Researchers will swap the navigation electronics in the robot's rear cabinet, so the units should be wired on the bench and go in as one. Design what carries them. Positions are from the middle of the cabinet's back.

Four M4 standoffs, 12 high, stand on a 205 x 210 rectangle (width x height). The cabinet's mouth is 256 x 252. Fans on both side walls reach in to 118 from the middle, further forward. So does a stop button in the roof, which hangs down to 114 above the middle.

Each unit has two feet for M4 screws, 5 thick:
- vision computer (-88, -60) and (36, -60)
- receiver (-96, 40) and (-28, 40)
- modem (50, -55) and (102, -55)
- terminals (9, 40) and (91, 40)

Together they weigh 0.7 kg. The robot jolts over rough ground, and the cabinet stays dry. Ten a year.

Units that are swapped often want threads in the plate itself, with no loose nuts behind it. That sets the thickness: 4.76 mm aluminium 5052 gives nearly seven turns of M4, far stiffer than 0.7 kg needs. The M4 x 10 screws pass a 5 mm foot and end about level with the back of the plate.

It is laser cut, and the eight holes are then tapped. A new unit next season costs two more holes.

The outline is 230 x 236 with corners rounded to 5. The height passes the 252 mouth with 8 to spare at each end, and the width passes between the fans with 3 on each side. The loaded plate therefore comes out while the fans stay in, once it is lowered by 5 to pass under the stop button. Four 4.5 holes match the standoffs and leave about 10 of metal to the edges.

CAD program (CadQuery, mm):

```python
"""Mounting plate; z = 0 is its own back, 12 in front of the cabinet's back."""

import cadquery as cq

BOTH = (-1, 1)
CLEAR = {3: 3.4, 4: 4.5, 5: 5.5, 6: 6.6, 8: 9}
DECK_T = 4.76
PLATE = (230, 236)
PLATE_SCREWS = (205, 210)
VISION = ((-26, -60), (110, 90, 45), 124)
RECEIVER = ((-62, 40), (56, 44, 20), 68)
MODEM = ((76, -55), (40, 70, 22), 52)
TERMINALS = ((50, 40), (70, 30, 26), 82)


def feet_of(box):
    (x, y), _, pitch = box
    return [(x + s * pitch / 2, y) for s in BOTH]


PLATE_TAPS = [p for box in (VISION, RECEIVER, MODEM, TERMINALS) for p in feet_of(box)]

plate = (
    cq.Workplane("XY")
    .box(*PLATE, DECK_T, centered=(True, True, False))
    .edges("|Z")
    .fillet(5)
    .faces(">Z")
    .workplane(origin=(0, 0, 0))
    .rect(*PLATE_SCREWS, forConstruction=True)
    .vertices()
    .hole(CLEAR[4])
    .faces(">Z")
    .workplane(origin=(0, 0, 0))
    .pushPoints(PLATE_TAPS)
    .hole(4)
)

result = plate
```
